Front shell of the back rest on a walking assist's saddle. The wearer leans on it, and the device is also carried by it.

Datum: the spindle's axis at the front face of the metal yoke; X to the rear, heights from the axis.
- Yoke: 48 mm wide, top at 40. Its front leans back to X = 7.5 at the top, with two M3 threads at height 35, ±15 mm.
- A 22 mm wide spine comes up from below, with leads beside it.
- The spindle's end and its 16 mm clip stand 3 mm in front of the yoke.
- The rear shell meets this one at X = 29.5; four 2.9 mm screws at heights 61 (±45) and 30 (±34).
- Power board: at X = 19.5, two screws at height 58, ±33 mm.
- Two foam pads face the wearer.
- Below height -2 the rails swing, up to 41 mm either side.
- Load: 150 N on the carrying grip, up or fore and aft.
- 30 a year.

A hand grip, board posts, pad recesses and ribs in one curved shell: printed in nylon powder, that costs no tool at 30 a year. It is painted white.

The shell has 2 mm walls and is 146 mm wide. The grip is a slot through its upper part, 29 mm high and 102 to 80 mm wide, with a mouth that widens so that no edge cuts the hand.

150 N at the grip's bar acts about 90 mm above the two yoke screws and would pry at them. A 3 mm rib stands at each side of the yoke with 0.3 mm of room, webbed to the lower screw posts, and a shelf lies across the yoke's roof. They stiffen the shell where the grip's load goes into the yoke. A straight lift still hangs on the two yoke screws, with 75 N of shear on each.

Below, a neck covers the spine and leaves a way for the leads. A pocket clears the spindle's clip. Both pads lie in shallow recesses on one flat, leaning plane.

The model, in CadQuery:

```python
"""Back rest front. X to the rear, Y up, Z to the wearer's left; the origin is on the spindle's axis, 123.5 mm in front of the yoke's front face."""

import math
import cadquery as cq

KNUCKLE = 8
KNUCKLE_GAP = 1.1
KNUCKLE_BASE = 22.7
KNUCKLE_BLEND = 5
SIDE_STOP = (17, 19)
SIDE_PIN = (6, 50)
SPINE_T = 11
SPINE_FRONT = -48
SPINE_STEP = -22
YOKE_W, YOKE_FRONT, YOKE_BROW, YOKE_BACK, YOKE_TOP, YOKE_CORNER, YOKE_CHEEK = 48, 123.5, 131, 180, 40, 6.2, 9.5  # the front cheek leans back to its brow
YOKE_LAND = 138  # inside the front cheek, a square face for the stop pins' drill
PAN_BEND = (22, -2)
PAN_R = 110
WIRE_CHANNEL = 31
BACK = [(-14, 38, 123, 180), (-8, 47, 119.5, 183.5), (4, 55, 118.5, 184.5), (30, 65, 122.5, 183.5), (55, 71, 126, 179), (74, 73, 129, 174), (100, 67, 137, 166), (122, 57, 142, 164), (131, 48, 145, 162), (135, 35, 149, 158)]
NECK = [(-39, 33, 111, 127), (-27, 34, 115, 132), (-14, 38, 118, 136), (2, 46, 120, 137)]
BACK_SPLIT, BACK_WALL, GRIP = 153, 2, (85, 114, 102, 80)  # the hand slot's bottom, top and widths
BACK_OPENING, BACK_APRON = (-2, 41), -10  # where the rails swing: its top and half width; the apron's bottom
BACK_POSTS, BACK_SCREWS = ((61, 45), (61, -45), (30, 34), (30, -34)), ((35, 15), (35, -15))
BACK_RIB, BACK_RIB_GAP, BACK_RIB_EDGE = 3, 0.3, 141  # thickness, room to the yoke, and the free edge
PADS = ((49, 73, 108, 100), (19, 42, 98, 78))
PAD_SAG = 4
PAD_R = 200
PAD_PANEL, PANEL_SEAM = (8, 78, 124, 102), (1, 0.6)  # the panel round the pads: its bottom, top and widths; its seam's width and depth
POWER_AT = (143, 58)
POWER_HOLES = ((-33, 0), (33, 0))


def polar(r, angle, about=(0, 0)):
    return about[0] + r * math.cos(math.radians(angle)), about[1] + r * math.sin(math.radians(angle))


def slope(line):
    return math.degrees(math.atan2(line[1][1] - line[0][1], line[1][0] - line[0][0]))


KNUCKLES = [YOKE_FRONT + YOKE_CHEEK + KNUCKLE_GAP + base + right for base in (0, KNUCKLE_BASE) for right in (0, KNUCKLE + KNUCKLE_GAP)]  # left and right in turn
YOKE_IN = (KNUCKLES[0] - KNUCKLE_GAP, KNUCKLES[-1] + KNUCKLE + KNUCKLE_GAP)
POWER_POSTS = [(POWER_AT[1] + y, x) for x, y in POWER_HOLES]

# The floor of the pads' recesses: x across, y up, z to the rear.
PAD_PLANE = cq.Plane(origin=(119.6, 0, 0), xDir=(0, 0, -1), normal=(*polar(1, -8.3), 0))


def belt(circles, level, on="XY"):
    """The outline that runs anticlockwise round circles (x, y, r), drawn at a level; a negative r is a hollow."""
    ways = [slope((a, b)) - math.degrees(math.asin((b[2] - a[2]) / math.dist(a[:2], b[:2]))) - 90 for a, b in zip(circles, circles[1:] + circles[:1])]
    outline, last = cq.Workplane(on).workplane(offset=level), None
    for (x, y, r), come, go in zip(circles, ways[-1:] + ways, ways):
        turn = (go - come) % 360 if r > 0 else -((come - go) % 360)
        start, middle, end = (polar(r, come + turn * f, (x, y)) for f in (0, 0.5, 1))
        if last is None:
            outline = outline.moveTo(*start)
        elif math.dist(last, start) > 1e-6:
            outline = outline.lineTo(*start)
        outline, last = outline.threePointArc(middle, end), end
    return outline.close()


def box(x0, y0, x1, y1):
    return [(x0, y0), (x1, y0), (x1, y1), (x0, y1)]


def layer(points, z0, z1):
    """Extrudes a polygon from one level to another."""
    return cq.Workplane("XY").workplane(offset=z0).polyline(points).close().extrude(z1 - z0)


def rounds(points, d, x0, x1):
    """Cylinders along X at points (Y, Z), for holes or bosses."""
    return cq.Workplane("YZ").workplane(offset=x0).pushPoints(points).circle(d / 2).extrude(x1 - x0)


def section(h, half, front, rear, mid, n):
    """The outline across Y at h: half its width at depth mid, from front to rear. n: (rear, front), 2 an ellipse, 3 full, 6 nearly square."""
    edges = []
    for deep, power in zip((rear - mid, front - mid), n):
        fine = []
        for k in range(401):
            t = k * math.pi / 400
            rise = math.sin(t) ** (2 / power) if 0 < k < 400 else 0
            fine.append(cq.Vector(mid + deep * rise, h, half * math.copysign(abs(math.cos(t)) ** (2 / power), math.cos(t))))
        run = [0]
        for a, b in zip(fine, fine[1:]):
            run.append(run[-1] + (b - a).Length)
        points, i = [fine[0]], 0
        for k in range(1, 12):
            s = run[-1] * k / 12
            while run[i + 1] <= s:
                i += 1
            points.append(fine[i] + (fine[i + 1] - fine[i]) * ((s - run[i]) / (run[i + 1] - run[i])))
        points.append(fine[-1])
        pull = math.copysign(run[-1] / 12, deep)
        ways = [cq.Vector(pull, 0, 0), cq.Vector(-pull, 0, 0)]
        edges.append(cq.Edge.makeSpline(points, tangents=ways, parameters=[float(k) for k in range(13)], scale=False))
    return cq.Wire.assembleEdges(edges)


def even(rows, count=20):
    """Rows at even steps, on curves that pass through the given ones and never overshoot them: a loft through uneven sections bulges."""
    steps = [math.hypot(b[0] - a[0], max(abs(v - u) for u, v in zip(a[1:4], b[1:4]))) for a, b in zip(rows, rows[1:])]
    rates = [[(v - u) / h for u, v in zip(a, b)] for a, b, h in zip(rows, rows[1:], steps)]
    slopes = [rates[0], *([2 * p * q / (p + q) if p * q > 0 else 0 for p, q in zip(a, b)] for a, b in zip(rates, rates[1:])), rates[-1]]
    out = []
    for i in range(count):
        s, k = i * sum(steps) / (count - 1), 0
        while k < len(steps) - 1 and s > steps[k]:
            s, k = s - steps[k], k + 1
        t, h = s / steps[k], steps[k]
        out.append([(1 + 2 * t) * (1 - t) ** 2 * a + t * (1 - t) ** 2 * h * p + t * t * (3 - 2 * t) * b + t * t * (t - 1) * h * q for a, b, p, q in zip(rows[k], rows[k + 1], slopes[k], slopes[k + 1])])
    return out


def body(rows, n):
    """A smooth solid along Y through rows (h, half, front, rear, mid)."""
    return cq.Workplane(obj=cq.Solid.makeLoft([section(*row, n) for row in even(rows)]))


def frame_side(half, more=0):
    """The saddle frame, half wide to each side: the spine, and the yoke that carries the spindle."""
    low, (front, rear), roof = PAN_BEND[1] - PAN_R, YOKE_IN, YOKE_TOP - 8 - YOKE_CORNER
    circles = [(SPINE_FRONT + 3, low + 3, 3), (*PAN_BEND, PAN_R), (front - 2, -8, 2), (front + YOKE_CORNER, 9, -YOKE_CORNER), (YOKE_LAND - 1, SIDE_STOP[1] - SIDE_PIN[0] / 2, 1),
               (YOKE_LAND + YOKE_CORNER, roof, -YOKE_CORNER), (rear - YOKE_CORNER, roof, -YOKE_CORNER), (rear + 2, -8, 2), (YOKE_BACK - 2, -8, 2),
               (YOKE_BACK - 8, YOKE_TOP - 8, 8), (YOKE_BROW + 1, YOKE_TOP - 1, 1), (YOKE_BROW - 8, 30, -8), (YOKE_FRONT + 6, 11, 6), (YOKE_FRONT - 8, -8.5, -8), (*PAN_BEND, SPINE_T - PAN_R), (SPINE_FRONT + 3, low + SPINE_T - 3, 3)]
    return belt([(x, y, r + more) for x, y, r in circles], -half).extrude(2 * half)


def back_body(wall=0):
    rows = [(h, half - wall, front + wall, rear - wall, BACK_SPLIT + 1) for h, half, front, rear in BACK if not wall or -10 < h < 132]
    return body(rows, (2.5, 5))


def pad_block(sizes, z0, z1, more=0, corner=9):
    """A pad's outline, widened by more, extruded from one level to another over the recesses' floor."""
    low, high, wide, narrow = sizes
    right = [(narrow / 2 - corner, low + corner, corner + more), (wide / 2 - 5, high - 5, 5 + more)]
    circles = [(0, low - PAD_SAG + PAD_R / 2, PAD_R / 2 + more), *right, (0, high - PAD_SAG + PAD_R, more - PAD_R), *[(-x, y, r) for x, y, r in right[::-1]]]
    return belt(circles, z0, PAD_PLANE).extrude(z1 - z0)


def back_ribs():
    """They take the grip's load to the yoke: a rib at each side of it, with a web to the lower post, and a shelf across its roof"""
    (post_y, post_z), top = BACK_POSTS[2], GRIP[0]
    flank, roof = YOKE_W / 2 + BACK_RIB_GAP, YOKE_TOP + BACK_RIB_GAP
    ribs = layer(box(110, roof, BACK_RIB_EDGE, roof + BACK_RIB), -flank, flank)
    for way in (1, -1):
        ribs = ribs.union(layer([(110, -8), (122, -8), (BACK_RIB_EDGE, 21), (BACK_RIB_EDGE, top), (110, top)], way * flank, way * (flank + BACK_RIB)))
        ribs = ribs.union(layer(box(110, post_y - BACK_RIB, BACK_RIB_EDGE, post_y + BACK_RIB), way * flank, way * post_z))
    return ribs


def grip(wall):
    """The hand slot, flared to both ends, with a wall round it."""
    low, high, wide, narrow = GRIP
    wires = []
    for x, more in ((128, 9), (140, 2.5), (152, 0), (164, 2.5), (176, 9)):
        r = 10 + more + wall
        wires.append(belt([(low + 10, 10 - wide / 2, r), (high - 10, 10 - narrow / 2, r), (high - 10, narrow / 2 - 10, r), (low + 10, wide / 2 - 10, r)], x, "YZ").val())
    return cq.Workplane(obj=cq.Solid.makeLoft(wires))


def back_shell():
    top, half = BACK_OPENING
    return (
        back_body()
        .cut(back_body(BACK_WALL).cut(grip(BACK_WALL)).cut(back_ribs()))
        .cut(grip(0))
        .cut(layer(box(YOKE_IN[0], -30, YOKE_BACK + 0.5, top), -half, half))  # the rails swing here
        .cut(layer([(YOKE_IN[0], -15), (190, -15), (190, BACK_APRON), (YOKE_IN[0] + 3, BACK_APRON)], -50, 50))
    )


def make_back_rest_front():
    front = back_shell().cut(layer(box(BACK_SPLIT - 0.1, -60, 200, 150), -90, 90))
    seam = pad_block(PAD_PANEL, -10, 16, PANEL_SEAM[0], 18).cut(pad_block(PAD_PANEL, -10, 16, 0, 18))
    front = front.cut(seam.cut(back_body(PANEL_SEAM[1])))
    for pad in PADS:
        front = front.union(pad_block(pad, -1.2, BACK_WALL, 1.5))
    front = front.union(back_body(1.2).intersect(rounds(BACK_POSTS, 8, BACK_SPLIT - 40.1, BACK_SPLIT - 0.1)))
    front = front.union(rounds(POWER_POSTS, 6, 129, POWER_AT[0]))
    front = front.union(body([(h, half, x0, x1, (x0 + x1) / 2) for h, half, x0, x1 in NECK], (5, 5)))  # the neck, over the spine
    for pad in PADS:
        front = front.cut(pad_block(pad, -10, 0, 0.3))

    channel = frame_side(WIRE_CHANNEL / 2, 0.3).union(layer([(118, -45), (160, -45), (160, 0), (135, 0)], -WIRE_CHANNEL / 2, WIRE_CHANNEL / 2))
    yoke = frame_side(YOKE_W / 2 + 0.5, 0.3).intersect(layer(box(100, SPINE_STEP - KNUCKLE_BLEND, 160, 28), -YOKE_W, YOKE_W))
    return (
        front.cut(channel)
        .cut(layer([(115.5, -40), (160, -40), (160, 5), (122, 5), (122, -14)], -29.5, 29.5))  # the harnesses come up here
        .cut(yoke)
        .cut(layer(box(YOKE_IN[0], -40, 160, BACK_OPENING[0]), -BACK_OPENING[1], BACK_OPENING[1]))
        .cut(rounds([(0, 0)], 17.5, YOKE_FRONT - 3.3, 130))  # over the spindle's clip
        .union(layer(box(125.5, 30, YOKE_BROW, YOKE_TOP + 1), -BACK_POSTS[2][1], BACK_POSTS[2][1]))  # a bar across the yoke's front
        .cut(rounds(BACK_POSTS + BACK_SCREWS, 3.2, 110, 160))
        .cut(rounds(BACK_POSTS, 6, 110, BACK_SPLIT - 4))
        .cut(rounds(BACK_SCREWS, 6.2, 110, YOKE_BROW - 3.5))
        .cut(rounds(POWER_POSTS, 1.7, POWER_AT[0] - 7, POWER_AT[0]))
    )


result = make_back_rest_front()
```
